A server is tied to its rail for shipping by an M5 screw, and the rail's front cover is only 1 mm thick, too thin for a thread. Please design the piece that gives the screw its thread.

It sits in a round hole in the cover; the hole's size is yours, up to 8 mm. Behind the cover's back face there is 2.7 mm of free depth before the staked end of a rack peg, whose edge comes within 2.3 mm of the hole's axis. A 3 mm pin also crosses there, parallel to the cover, with its axis 2.2 mm behind the back face and 5.4 mm from the hole's axis. The screw enters 4.5 mm at most, measured from the server's ear, and is tightened to 1 N·m. It pulls the piece forward, away from the rail. The piece must not turn or drop out when the screw is removed, and it may stand up to 0.5 mm proud at the front. Indoor use, 200,000 a year.

At 1 N·m an M5 screw pulls with about 1 kN, so I want as much thread as the depth allows. The insert is 4 mm long: 0.4 mm ahead of the cover, 1 mm in it and 2.6 mm behind. That gives five turns of 0.8 mm pitch and leaves 0.1 mm to the peg's end. A screw 4.5 mm deep reaches 0.4 mm past the face of that end, so its tip needs a 0.7 mm chamfer.

The body is 7.6 mm across, with a 1.3 mm wall round the thread. An 8.6 mm collar bears on the back of the cover, since the screw pulls forward. It is only 1 mm thick, to pass the pin; collar and body both clear that by 0.1 mm. The front rim is spread to 8.6 mm as well, which keeps the insert in when the screw is out; the server's ear clamps on this rim instead of on the thin sheet.

It is cold headed from C10C, soft enough to spread, then drilled, tapped and zinc plated. Only the spread rim and the collar hold it against turning; their grip at 1 N·m is to be tested.

The part in FreeCAD (millimetres):

```python
"""Threaded insert, drawn with its front rim spread. z = 0 is the cover's front face, and +z points forward, to the server's ear."""

import FreeCAD as App
import Part
from FreeCAD import Vector

INSERT_D = 7.6
INSERT_RIM = 8.6
INSERT_THREAD = 5
T = 1
INSERT = [(INSERT_THREAD / 2, 0.4), (INSERT_RIM / 2, 0.4), (INSERT_RIM / 2, 0), (INSERT_D / 2, 0), (INSERT_D / 2, -T), (INSERT_RIM / 2, -T), (INSERT_RIM / 2, -2), (INSERT_D / 2, -2), (INSERT_D / 2, -3.6), (INSERT_THREAD / 2, -3.6)]

profile = Part.makePolygon([Vector(x, 0, z) for x, z in INSERT + INSERT[:1]])

result = Part.Face(profile).revolve(Vector(0, 0, 0), Vector(0, 0, 1), 360)
Part.show(result)
```
